- Carries a wall-hung voltage stabiliser of 26 kg and admits cooling air from behind.
- Datum: centreline x = 0, wall, underside of the case; mm.
- Wall screws: x ±134.5, heights 40 and 492, heads under 10, shanks under 6.
- Inner parts stand on one plane, 13.5 from the wall. The cover closes on its edges at x ±126.5.
- Transformer, about 18 kg: M6 at x ±102, heights 262 and 466.
- Heat sink holders: M4 at x ±12.5 and ±111.5, heights 106 and 166; 3 mm pegs at heights 82 and 190.
- Current transformers: M3 at x −58, heights 28 and 72; at x −117 and −73, height 36.
- End plates' flanges: heights 0 to 16 and 506 to 522. Breaker stay: 30 wide, heights 58 to 76.
- Fan leads and neutral are tied down here.
- Air: 80 m³/h. No 12.5 mm ball may enter.
- 3,000 a year.

The inner parts need a plane 13.5 from the wall, and the screws need the wall itself. A hat section gives both: a field 253 wide and two 16 mm flanges. Behind the field 12 mm stays free, for air and for press-in nuts.

The keyholes lie in the flanges, outside the cover, so they open nothing into the case. If the upper two carry everything, each takes 26 x 9.81/2 = 128 N, about 14 N/mm² on 6 x 1.5 mm of edge.

The plate is DC01, 1.5 thick, folded and powder-coated. A turret punch repeats one tool for the 118 inlet slots and also raises the eight bridges for cable ties, which a laser cannot do.

Slots of 12 x 5 keep the ball out. Together they open 118 x 54.6 = 6,400 mm², so even the whole 80 m³/h would pass them at 3.4 m/s. They are left out where holders, stay and one current transformer stand. The gap behind the plate is tighter: it is closed at the sides, and opens 250 x 12 mm above and, beside the 80 wide cable trunking, 170 x 12 mm below. Through these 5,040 mm² the whole flow would run at 4.4 m/s, so both ends must stay clear.

The part in CadQuery (millimetres):

```python
"""Back plate.

y = 0 is the wall, and the front is toward -y. The solid's z = 0 is the plate's lower edge, 4 above the
underside of the case; the heights among the constants count from 4 below that underside.
"""

import cadquery as cq

WIDTH = 285
HEIGHT = 523
COVER_Z = 3
BACK_T = 1.5
BEVEL = 16
BACK_DEPTH, BACK_INSET, BACK_CORNER = 13.5, 5, 3
BACK_W, BACK_H = WIDTH - 2 * BEVEL, HEIGHT - 2 * BACK_INSET
KEYHOLE_X, KEYHOLE_Z, KEYHOLE_D, KEYHOLE_SLOT, KEYHOLE_RISE = 134.5, (35, 487), 10, 6, 9
VENT_L, VENT_W, VENT_PITCH = 12, 5, (17, 9)  # inlet slots
BACK_VENTS, BACK_VENT_Z = (14, 11), 104
HOLDER_LAND, STAY_LAND, CT_LAND = (34, 42), (48, 30), (32, 62)  # fields without slots
BRIDGE_L, BRIDGE_W, BRIDGE_H = 18, 4, 3  # lanced bridges for cable ties
FAN_TIES = [(114, 422), (114, 314), (108, 232)]  # x, z on the right side
FAN_BRIDGES = [(s * x, z, 90) for s in (-1, 1) for x, z in FAN_TIES]
NEUTRAL_BRIDGES = [(-85, 200, 90), (-35, 236, 0)]
UPSTAND_Z = 80
STAY_LEGS = (18, 34)
TOROID_Z = 368
SEAT_BOLTS = 204
SINK_X = 62
SINK_Z = 140
PIN_PITCH = 11
PINS = (10, 9)
SINK_CORNERS = [(i * (PINS[0] - 1) * PIN_PITCH / 2, j * (PINS[1] - 1) * PIN_PITCH / 2) for i in (-1, 1) for j in (-1, 1)]
HOLDER_SCREW = 14
HOLDER_PEG = -10
HOLDER_ENDS = (-14, 20)
HOLDER_PEG_D = 3
LINE_CT_AT = (-58, 54)
NEUTRAL_CT_AT = (-95, 40)
CT_SCREWS = (-22, 22)
CLEAR = {3: 3.4, 4: 4.5, 5: 5.5, 8: 9}
CLINCH = {3: (4.2, 6.3, 1.5), 4: (5.4, 7.9, 2), 6: (8.7, 11, 4)}  # shank, body, height


def grid(pitch, count, centre=(0, 0)):
    return [(centre[0] + (i - (count[0] - 1) / 2) * pitch[0], centre[1] + (j - (count[1] - 1) / 2) * pitch[1])
            for i in range(count[0]) for j in range(count[1])]


# x, z and the way each holder points: toward the middle of its sink
HOLDERS = [(s * SINK_X + x, SINK_Z + y, -1 if y > 0 else 1) for s in (-1, 1) for x, y in SINK_CORNERS]
SEAT_EARS = grid((SEAT_BOLTS, SEAT_BOLTS), (2, 2), (0, TOROID_Z))
CT_FEET = [(LINE_CT_AT[0], LINE_CT_AT[1] + y) for y in CT_SCREWS]
CT_FEET += [(NEUTRAL_CT_AT[0] + y, NEUTRAL_CT_AT[1]) for y in CT_SCREWS]


def back_vents():
    """Inlet slots (x, z), left out under the holders, the stay and the current transformer."""
    feet = [(x, z + way * sum(HOLDER_ENDS) / 2, *HOLDER_LAND) for x, z, way in HOLDERS]
    feet += [(0, UPSTAND_Z - STAY_LEGS[0] / 2, *STAY_LAND), (*LINE_CT_AT, *CT_LAND)]
    return [(x, z) for x, z in grid(VENT_PITCH, BACK_VENTS, (0, BACK_VENT_Z))
            if not any(abs(x - cx) < w / 2 and abs(z - cz) < h / 2 for cx, cz, w, h in feet)]


foot = COVER_Z + BACK_INSET
inner, outer = BACK_T, 2 * BACK_T  # bend radii

# Bent sheet, drawn as its right half
back = (
    cq.Workplane("XY")
    .moveTo(0, -BACK_DEPTH)
    .lineTo(BACK_W / 2 - outer, -BACK_DEPTH)
    .tangentArcPoint((outer, outer))
    .lineTo(BACK_W / 2, -BACK_T - inner)
    .tangentArcPoint((inner, inner))
    .lineTo(WIDTH / 2, -BACK_T)
    .lineTo(WIDTH / 2, 0)
    .lineTo(BACK_W / 2 + inner, 0)
    .tangentArcPoint((-outer, -outer))
    .lineTo(BACK_W / 2 - BACK_T, -BACK_DEPTH + outer)
    .tangentArcPoint((-inner, -inner))
    .lineTo(0, -BACK_DEPTH + BACK_T)
    .mirrorY()
    .extrude(BACK_H)
    .edges("|Y and (<X or >X)")
    .fillet(BACK_CORNER)
)

# Keyholes and inlet slots
keyholes = [(s * KEYHOLE_X, z) for s in (-1, 1) for z in KEYHOLE_Z]
back = (
    back.copyWorkplane(cq.Workplane("XZ", origin=(0, 0, -foot)))
    .pushPoints(keyholes)
    .circle(KEYHOLE_D / 2)
    .cutBlind(BACK_DEPTH)
    .pushPoints([(x, z + KEYHOLE_RISE / 2) for x, z in keyholes])
    .slot2D(KEYHOLE_RISE + KEYHOLE_SLOT, KEYHOLE_SLOT, 90)
    .cutBlind(BACK_DEPTH)
    .pushPoints(back_vents())
    .slot2D(VENT_L, VENT_W)
    .cutBlind(BACK_DEPTH)
)

# Round holes of the back plate
for points, d in (
    (SEAT_EARS, CLINCH[6][0]),
    (CT_FEET, CLINCH[3][0]),
    ([(x, z + way * HOLDER_SCREW) for x, z, way in HOLDERS], CLINCH[4][0]),
    ([(x, z + way * HOLDER_PEG) for x, z, way in HOLDERS], CLEAR[HOLDER_PEG_D]),
):
    back = back.pushPoints(points).circle(d / 2).cutBlind(BACK_DEPTH)

# Lanced bridges
arch = [(-BRIDGE_L / 2, 0), (BRIDGE_H - BRIDGE_L / 2, BRIDGE_H), (BRIDGE_L / 2 - BRIDGE_H, BRIDGE_H), (BRIDGE_L / 2, 0)]
strap = (
    cq.Workplane("XY")
    .polyline([(u, -BACK_DEPTH - v) for u, v in arch + [(u, v - BACK_T) for u, v in arch[::-1]]])
    .close()
    .extrude(BRIDGE_W / 2, both=True)
)
opening = cq.Workplane("XY").box(BRIDGE_L, 2 * BACK_T, BRIDGE_W).translate((0, -BACK_DEPTH + BACK_T / 2, 0))
for x, z, angle in FAN_BRIDGES + NEUTRAL_BRIDGES:
    back = back.cut(opening.rotate((0, 0, 0), (0, 1, 0), angle).translate((x, 0, z - foot)))
    back = back.union(strap.rotate((0, 0, 0), (0, 1, 0), angle).translate((x, 0, z - foot)))

result = back
```
